This housing joins two drives at a robot's elbow, 790 mm out from the shoulder, so its mass counts. Take the elbow axis as y, with x forward and z up. On that axis, a 190 mm reducer flange seats at y = −60 (body 148 by 30 deep, fifteen M8 on 172), and a motor at y = 45 (pilot 95, four M8 on 115). The forearm axis runs along x at z = 150: a 160 mm flange seats at x = 215 (body 126 by 30, eight M6 on 144). Its motor sits at x = 146, y = 73.5 (pilot 50, four M5 on 70) and drives a 111 mm wheel behind the reducer. A 35 mm cable tube passes through and needs a seal. The housing also carries the elbow's padded covers and its cables: eight M5 threads take cover screws and posts, and twelve more hold six brackets, three for a cover and three for cables. Peak torques are 1,900 and 350 N m; the forearm adds 420 N m of bending. Both drives run in grease, at 5 to 40 °C. Make 400 yearly.

Two crossed drives and closed grease rooms make a cored casting. A356 saves weight far from the shoulder, and sand patterns suit 400 a year. The part is heat treated to T6 before machining, so distortion is cut away.

A 200 mm ring carries the elbow drive and a 164 mm barrel the forearm drive, each just larger than its flange. A 44 mm web ties them together; pockets from both sides thin it to 14 mm where there is room.

The mould parts in the plane y = 0, so draft runs to both sides and the forearm drive's flange face carries extra stock.

The flange threads go 18 mm deep for M8 and 16 for M6, over twice the diameter, because aluminium threads are weak. Both reducer bores open with a 20° slope, 3 mm long, that lets an O-ring in uncut. The wheel's room is 116 across, 2.5 mm clear of the tips, with a 52 mm seal seat behind it. Each grease room has an inlet and an outlet.

The model, in CadQuery:

```python
"""Elbow housing."""

import math
import cadquery as cq

ELBOW_RISE = 150
FAR = 1000  # past every piece
STOCK, DRAFT = 3, 1.5  # machining stock of the sand castings; draft of patterns and moulds
LEAD_IN = 0.5
SEAL_ANGLE, SEAL_LONG = 20, 3  # ISO 3601-2 and DIN 3760: the slope over which an O-ring or a lip goes on; its length in a reducer's seat
PITCH = {5: 0.8, 6: 1, 8: 1.25}
PLUG_SEAT, PLUG_FLUSH = 12, 4.5  # the spot face of a grease plug, and the depth that hides the head
WAY = {"+X": (1, 0, 0), "-X": (-1, 0, 0), "+Y": (0, 1, 0), "-Y": (0, -1, 0), "+Z": (0, 0, 1), "-Z": (0, 0, -1)}
CENTRE = [(0, 0)]
FIXTURE_HOLE = 8  # for the screws that hold large work on the mill
COVER_THREAD = (5, 11)
BRACKET_THREAD = (5, 10)
STRIP_HOLES = (23, 35)
SADDLE_D = 34
FIELD_CORNER = 11

J3_SEAT = -60
J4_SEAT = 215
J3_DECK = 45
J4_DECK = 146
J4_AXIS = (0, ELBOW_RISE)
J4_MOTOR_AT = (1.5 * (72 + 26) / 2, ELBOW_RISE)  # module and teeth of the J4 wheel and pinion
R3_BODY, R3_DEPTH = 148, 30
R4_BODY, R4_DEPTH = 126, 30
SEAL_4 = (35, 52, 7)

RING, BARREL = 200, 164
HOLLOW = (124, 20)
WEB = [(20, 90), (160, 114), (160, 80), (208, 80), (208, 6), (60, -72)]
WEB_HALF = 22
RECESS = [(106, -30), (152, -6), (152, 66), (106, 66)]
LOBE, LOBE_END = ((J4_DECK - 6, 196), (114, 186)), 110
FIN, FIN_HALF = ((-81, -40), (50, 116)), 13
PAD, PAD_Y = ((164, 205), (40, 64)), -27
KEEL = ((-40, 40), (-106, -85))
CREST = ((156, 210), (222, 239))

CREST_Z = CREST[1][1] - STOCK
KEEL_Z = KEEL[1][0] + STOCK
FIN_X = FIN[0][0] + STOCK
WEB_X = WEB[3][0] - STOCK
LOBE_Y = LOBE_END - STOCK
OUTLET_Y = -75


def sign(up):
    return 1 if up[0] == "+" else -1


def point(up, level, spot):
    u, v = spot
    return {"X": (level, u, v), "Y": (u, level, v), "Z": (u, v, level)}[up[1]]


def polar(r, angle):
    return r * math.cos(math.radians(angle)), r * math.sin(math.radians(angle))


def circle_of(pcd, count, start=0, centre=(0, 0)):
    spots = [polar(pcd / 2, start + 360 * k / count) for k in range(count)]
    return [(centre[0] + u, centre[1] + v) for u, v in spots]


def ridge(r):
    """Stock at the parting line, on a cast face that reaches r to each side of it."""
    return math.ceil(STOCK - 0.6 + r * math.tan(math.radians(DRAFT)))


def level_plane(up, level):
    """A workplane across an axis, whose coordinates are the two other axes."""
    return cq.Workplane({"X": "YZ", "Y": "XZ", "Z": "XY"}[up[1]], origin=point(up, level, (0, 0)))


def toward(up, length):
    """The extrusion distance along up; the XZ plane looks along -Y."""
    return sign(up) * length * (-1 if up[1] == "Y" else 1)


def oblong(u, v, r=0):
    """A rectangle, from its two ranges."""
    outline = cq.Sketch().push([(sum(u) / 2, sum(v) / 2)]).rect(u[1] - u[0], v[1] - v[0]).reset()
    return outline.vertices().fillet(r) if r else outline


def disc(d):
    return cq.Sketch().circle(d / 2)


def rounded_outline(corners, r):
    return cq.Sketch().polygon([*corners, corners[0]]).vertices().fillet(r)


def drafted(outline, up, level, height):
    """A cast feature that rises from the parting."""
    return level_plane(up, level).placeSketch(outline).extrude(toward(up, height), taper=DRAFT)


def both_ways(outline, right, left):
    return drafted(outline, "-Y", 0, right).union(drafted(outline, "+Y", 0, left))


# Machined features, sunk into the face that looks along "up" at "level". Spots are the two other coordinates.


def drill(up, level, d, depth, spots=CENTRE):
    return level_plane(up, level).pushPoints(spots).circle(d / 2).extrude(toward(up, -depth))


def face(up, level, u, v, stock=STOCK, r=0):
    return level_plane(up, level).placeSketch(oblong(u, v, r)).extrude(toward(up, stock + 0.5))


def spot_face(up, level, d, spots=CENTRE, stock=STOCK):
    return drill(up, level + sign(up) * (stock + 0.5), d, stock + 0.5, spots)


def tap(up, level, d, depth, spots):
    core = round(20 * (d - PITCH[d])) / 20
    return drill(up, level, d, depth, spots).union(drill(up, level, core, depth + 2.5 * PITCH[d], spots))


def seat(up, level, d, depth, spot=(0, 0), sealed=False):
    """A sealed seat has the long lead-in of an O-ring."""
    wide, long = (SEAL_LONG * math.tan(math.radians(SEAL_ANGLE)), SEAL_LONG) if sealed else (LEAD_IN, LEAD_IN)
    start = level - sign(up) * long
    lead = cq.Solid.makeCone(d / 2, d / 2 + wide, long, cq.Vector(*point(up, start, spot)), cq.Vector(*WAY[up]))
    return drill(up, start, d, depth - long, [spot]).union(cq.Workplane(obj=lead))


def grease_way(up, level, depth, spots=CENTRE):
    return drill(up, level, 6, 10, spots).union(drill(up, level, 6 - PITCH[6], depth, spots))


def lying_barrel():
    """A cast barrel whose axis lies in the parting: its end faces carry a roof of stock, for draft."""
    extra = ridge(BARREL / 2) - 0.2
    along = (J4_DECK - extra, J4_SEAT + extra)
    block = both_ways(oblong(along, (-FAR / 2, FAR / 2)), BARREL / 2 + 1, BARREL / 2 + 1)
    return block.intersect(drill("+X", along[1] + 1, BARREL, along[1] - along[0] + 2, [J4_AXIS]))


def elbow_casting():
    """Solid where the core of the J4 gear room lies."""
    recess = rounded_outline(RECESS, 8)
    casting = (
        both_ways(disc(RING), STOCK - J3_SEAT, J3_DECK + STOCK)
        .union(both_ways(rounded_outline(WEB, 5), WEB_HALF, WEB_HALF))
        .cut(drafted(recess, "-Y", WEB_HALF, WEB_HALF - 7))
        .cut(drafted(recess, "+Y", -WEB_HALF, WEB_HALF - 7))
        .union(lying_barrel())
        .union(drafted(oblong(*LOBE, r=6), "+Y", 0, LOBE_END))
    )
    for lug in (FIN, KEEL, CREST):
        casting = casting.union(both_ways(oblong(*lug, r=2), FIN_HALF, FIN_HALF))
    return (
        casting.union(drafted(oblong(*PAD, r=5), "-Y", -WEB_HALF, STOCK - PAD_Y - WEB_HALF))
        .cut(drafted(disc(R3_BODY - 2 * STOCK), "+Y", J3_SEAT - STOCK, R3_DEPTH + 1))
        .cut(drafted(disc(HOLLOW[0]), "+Y", J3_SEAT, HOLLOW[1] - J3_SEAT))
    )


housing = elbow_casting()

# fixture holes
fixture_spots = [(u, v + ELBOW_RISE) for u, v in (polar(73, a) for a in (45, 135, 180))]
housing = housing.cut(drill("+X", J4_SEAT + 6, FIXTURE_HOLE, J4_SEAT - J4_DECK + 12, fixture_spots))

# J3 flange face and reducer seat
housing = (
    housing.cut(spot_face("-Y", J3_SEAT, RING + 4))
    .cut(seat("-Y", J3_SEAT, R3_BODY, R3_DEPTH + 1, sealed=True))
    .cut(tap("-Y", J3_SEAT, 8, 18, circle_of(172, 15, 58)))
)

# bracket pad
housing = (
    housing.cut(face("-Y", PAD_Y, (150, 226), (30, 66), r=FIELD_CORNER))
    .cut(tap("-Y", PAD_Y, *BRACKET_THREAD, [(210 - u, 52) for u in STRIP_HOLES]))
)

# J3 motor face, input gear way and bracket screws
cap_spots = [(x * (112 - u), z * (112 - u)) for x, z in ((1, 0), (-1, 0), (0, -1)) for u in STRIP_HOLES]
tie_bar_spots = [(30 + u, 68) for u in (8, 21)]
rear_foot_spots = [(-60, ELBOW_RISE - SADDLE_D / 2 - 42 - u) for u in STRIP_HOLES]
housing = (
    housing.cut(spot_face("+Y", J3_DECK, RING + 4))
    .cut(seat("+Y", J3_DECK, 95, 5))
    .cut(tap("+Y", J3_DECK, 8, 18, circle_of(115, 4, 45)))
    .cut(drill("+Y", J3_DECK, 50, 27))
    .cut(tap("+Y", J3_DECK, *BRACKET_THREAD, cap_spots + tie_bar_spots + rear_foot_spots))
)

# J4 flange face, reducer seat, gear room, seal seat and tube way
gear_room = J4_SEAT - R4_DEPTH - 1
gear_floor = gear_room - 20
housing = (
    housing.cut(face("+X", J4_SEAT, (-85, 85), (ELBOW_RISE - 85, ELBOW_RISE + 85), ridge(BARREL / 2)))
    .cut(seat("+X", J4_SEAT, R4_BODY, R4_DEPTH + 1, J4_AXIS, sealed=True))
    .cut(tap("+X", J4_SEAT, 6, 16, circle_of(144, 8, 22.5, J4_AXIS)))
    .cut(drill("+X", gear_room, 116, 20, [J4_AXIS]))
    .cut(seat("+X", gear_floor, SEAL_4[1], SEAL_4[2], J4_AXIS))
    .cut(drill("+X", gear_floor - SEAL_4[2], SEAL_4[0] + 2, 18, [J4_AXIS]))
)

# J4 motor face and pinion room
housing = (
    housing.cut(spot_face("-X", J4_DECK, 80 + 2, [J4_MOTOR_AT], 7))
    .cut(seat("-X", J4_DECK, 50, 4, J4_MOTOR_AT))
    .cut(tap("-X", J4_DECK, 5, 12, circle_of(70, 4, 45, J4_MOTOR_AT)))
    .cut(drill("-X", J4_DECK, 46, 37, [J4_MOTOR_AT]))
)

# crest, keel and bosses, with the screws of the hood and the belly
housing = (
    housing.cut(face("+Z", CREST_Z, (150, 215), (-16, 16)))
    .cut(face("-Z", KEEL_Z, (-45, 45), (-16, 16)))
    .cut(spot_face("-X", FIN_X, 36, [(0, 105)]))
    .cut(spot_face("+X", WEB_X, 36, [(0, 18)]))
    .cut(tap("+Z", CREST_Z, *COVER_THREAD, [(168, 0), (198, 0)]))
    .cut(tap("-X", FIN_X, *COVER_THREAD, [(0, 105)]))
    .cut(tap("-Z", KEEL_Z, *COVER_THREAD, [(-25, 0), (25, 0)]))
    .cut(tap("+X", WEB_X, *COVER_THREAD, [(0, 18)]))
)

# cover posts
for up, level, spot in (("+X", 191, (97, 170)), ("+Y", LOBE_Y, (182, 126))):
    housing = housing.cut(spot_face(up, level, 14, [spot])).cut(tap(up, level, *COVER_THREAD, [spot]))

# grease ways and outlets
outlet_spots = [(174, ELBOW_RISE - 25)]
housing = (
    housing.cut(spot_face("-Y", OUTLET_Y, 14, outlet_spots, 6))
    .cut(spot_face("+Z", CREST_Z - PLUG_FLUSH, PLUG_SEAT, [(180, 0)], PLUG_FLUSH))
    .cut(grease_way("-Z", KEEL_Z, 47))
    .cut(grease_way("+Z", CREST_Z - PLUG_FLUSH, 28, [(180, 0)]))
    .cut(grease_way("+Y", J3_DECK, 28, [(0, 56)]))
    .cut(grease_way("-Y", OUTLET_Y, 26, outlet_spots))
)

result = housing
```
